Two million a year of these, four to each fibre jack. Each keeps dust out of one empty LC port and is pulled off by hand, then refitted whenever a cord is removed.

Measure from the bottom of the port. The port is 4.66 mm square there and 4.71 at its mouth, 13.6 out. A keyway 3.45 wide opens the middle of its upper side along the whole length. A thin-walled plastic tube, 2.92 outside, stands 3.0 up from the bottom on the port's axis; its open end leads to the optical sleeve and is what must be closed. The next port is 6.25 away and will have one too. Nothing may stand more than 6 out of the mouth.

It should come off with 1 to 15 N, must not scratch or strain the tube, and sees indoor air from -40 to +75 C. No flame rating is needed.

A soft piece can grip the tube without harming it, so I mould it in LDPE, round, to be pushed in at any angle.

The nose has a 3.0 socket, 4.0 deep, that slips over the tube. Three ribs in it reach 0.1 into the tube's outline each, so the grip comes from small crushed areas and a bowing wall, not from a full tight bore. The nose seats on the port's bottom and shuts the gaps between the ribs; a 0.9 web closes the socket. The pull-off force still has to be tested.

The shank grows from 4.45 at the nose to 4.7 at the mouth, where it just fits the port and steadies the plug sideways and from below. Above it is the keyway, so the plug can tip up by about 0.9 at the mouth before it meets the keyway's edges. Over the tube's 3.0 that is a lean of 0.2, and the socket has only 0.08 of play, so a rim pushed upward strains the tube: the part as drawn misses that need. Behind the socket the shank must become square, 4.7 across at the mouth, with corners rounded to 1.1 and the hollow to match. The plug then meets those edges after about 0.15, a lean of 0.03 on the tube, and goes in four ways instead of at any angle. It is 17.2 long, so 3.6 stands out, ending in a 5.8 rim to pull by, 0.45 from its neighbour. The shank is hollow from the outer end: walls of 0.7 to 0.9 along most of the length cool evenly and quickly, which counts at two million a year.

The model, in FreeCAD:

```python
"""Dust plug. Along Z from its nose: a ribbed socket for the sleeve tube, a closed web, a hollow shank and a rim to pull it by."""

import FreeCAD as App
import Part
from FreeCAD import Vector
from math import radians, tan

DRAFT = 0.5
SLOPE = tan(radians(DRAFT))
BODY_L = 29.2
MOUTH = BODY_L / 2
WALL = 1.0  # from the mating plane to the bottom of a port
TUBE_D = 2.92
PLUG_L, RIM_D, RIM_L, RIM_R = 17.2, 5.8, 1.4, 0.3
SHANK_D, NECK_D, NECK_L = 4.7, 4.9, 1.7
CUP_D, CUP_L, HOLLOW_D = 4.3, 2.2, 3.1
NOSE_D, NOSE_LEAD, WEB = 4.45, 0.2, 0.9
SOCKET_D, SOCKET_L = 3.0, 4.0  # over the sleeve tube
RIBS, RIB_R, GRIP = 3, 0.3, 0.2  # crush ribs in the socket, so much tighter than the tube

floor = SOCKET_L + WEB
half = [
    (0, SOCKET_L), (SOCKET_D / 2, SOCKET_L), (SOCKET_D / 2, 0), (NOSE_D / 2, 0), (SHANK_D / 2, MOUTH - WALL),
    (NECK_D / 2, PLUG_L - NECK_L), (RIM_D / 2, PLUG_L - RIM_L), (RIM_D / 2, PLUG_L), (CUP_D / 2, PLUG_L),
    (HOLLOW_D / 2, PLUG_L - CUP_L), (HOLLOW_D / 2 - SLOPE * (PLUG_L - floor), floor), (0, floor), (0, SOCKET_L),
]
profile = Part.Face(Part.makePolygon([Vector(x, 0, z) for x, z in half]))
plug = profile.revolve(Vector(0, 0, 0), Vector(0, 0, 1), 360)

rim_edges = [e for e in plug.Edges if e.BoundBox.XLength > RIM_D - 0.01]
plug = plug.makeFillet(RIM_R, rim_edges)
nose_edges = [e for e in plug.Edges if e.BoundBox.ZMax < 0.01]
plug = plug.makeChamfer(NOSE_LEAD, nose_edges)

rib = Part.makeCylinder(
    RIB_R, SOCKET_L - 2 * NOSE_LEAD, Vector((TUBE_D - GRIP) / 2 + RIB_R, 0, 2 * NOSE_LEAD)
)
ribs = [rib.rotated(Vector(0, 0, 0), Vector(0, 0, 1), i * 360 / RIBS) for i in range(RIBS)]
plug = plug.multiFuse(ribs).removeSplitter()

result = plug
Part.show(result)
```
